- Male contact of a solar module's plug. It takes 13.3 A from a 4 mm² cable into installed sockets made for a 4 mm round pin.
- It enters a plastic housing from the cable end. Datum: the housing's seat, a step from a 6.6 mm bore down to 4.2 mm.
- Ahead of the seat, three sprung hooks leave a 3.3 mm opening. They ramp inward from 7.3 mm, and their square front faces stand at 9 mm.
- The pin's end must lie 19 mm ahead of the seat, which is 13 mm inside the housing's mouth, out of a finger's reach.
- The cable's jacket ends 9 mm behind the seat; its bare core is 2.6 mm thick. The bore there is about 7 mm.
- A 70 N pull on the cable must not draw the contact out.
- Outdoors, -40 to 85 °C, sealed once mated.
- Yearly need: 500,000.

A collar and a groove fix this pin in its housing. The 6.4 mm collar stops on the seat as the pin goes in. The hooks then drop into a groove 3.25 mm in diameter, whose front shoulder stands 0.2 mm ahead of their faces and bears on them when the cable is pulled. The pin's last millimetre tapers to 3 mm, so it enters the 3.3 mm opening and spreads the hooks.

The groove leaves 8.3 mm² of brass and the crimp barrel 8.1 mm²: 13.3/8.1 = 1.6 A/mm², and only 70/8.1 = 9 MPa under the pull.

At the cable end, a barrel of 4.4 mm with a 3 mm bore, 6 mm deep, takes the core for crimping.

Turning from 6.4 mm bar would cut away about 60% of the metal, so at 500,000 a year I cold-head it from wire and roll the groove. C260 brass is ductile enough for that. The collar uses 5.1 mm of 4 mm wire, short enough to upset without buckling. Tin plating protects the contact surface.

CAD program (CadQuery, mm):

```python
"""Pin contact. The collar stops it in the housing, whose hooks click into the groove.

Z runs from the housing's cable end toward its mouth; the housing's seat is at Z = 19.
"""

import cadquery as cq

MALE_L = 51
BORE_L = 23
JACKET_Z, CRIMP_D, CRIMP_BORE, CRIMP_L = 10, 4.4, 3, 7  # the jacket ends and the bare core enters the crimp
PIN_D, PIN_TIP, COLLAR_D, COLLAR_L = 4, MALE_L - 13, 6.4, 2
PIN_SEAT = JACKET_Z + CRIMP_L + COLLAR_L
KEEPER_Z = MALE_L - BORE_L
CONTACT_PLAY = 0.2
GROOVE_D, GROOVE = 3.25, (KEEPER_Z - 1.7, KEEPER_Z + CONTACT_PLAY)


def turned(profile):
    """A round body from its (radius, z) outline."""
    return cq.Workplane("XZ").polyline(profile).close().revolve(360, (0, 0, 0), (0, 1, 0))


PIN_PROFILE = [(0, JACKET_Z + CRIMP_L - 1), (CRIMP_BORE / 2, JACKET_Z + CRIMP_L - 1), (CRIMP_BORE / 2, JACKET_Z),
               (CRIMP_D / 2, JACKET_Z), (CRIMP_D / 2, PIN_SEAT - COLLAR_L), (COLLAR_D / 2, PIN_SEAT - COLLAR_L),
               (COLLAR_D / 2, PIN_SEAT), (PIN_D / 2, PIN_SEAT), (PIN_D / 2, PIN_TIP - 1), (PIN_D / 2 - 0.5, PIN_TIP), (0, PIN_TIP)]

groove = (
    cq.Workplane("XY")
    .workplane(offset=GROOVE[0])
    .circle(PIN_D)
    .circle(GROOVE_D / 2)
    .extrude(GROOVE[1] - GROOVE[0])
)
pin = turned(PIN_PROFILE).cut(groove)

result = pin
```
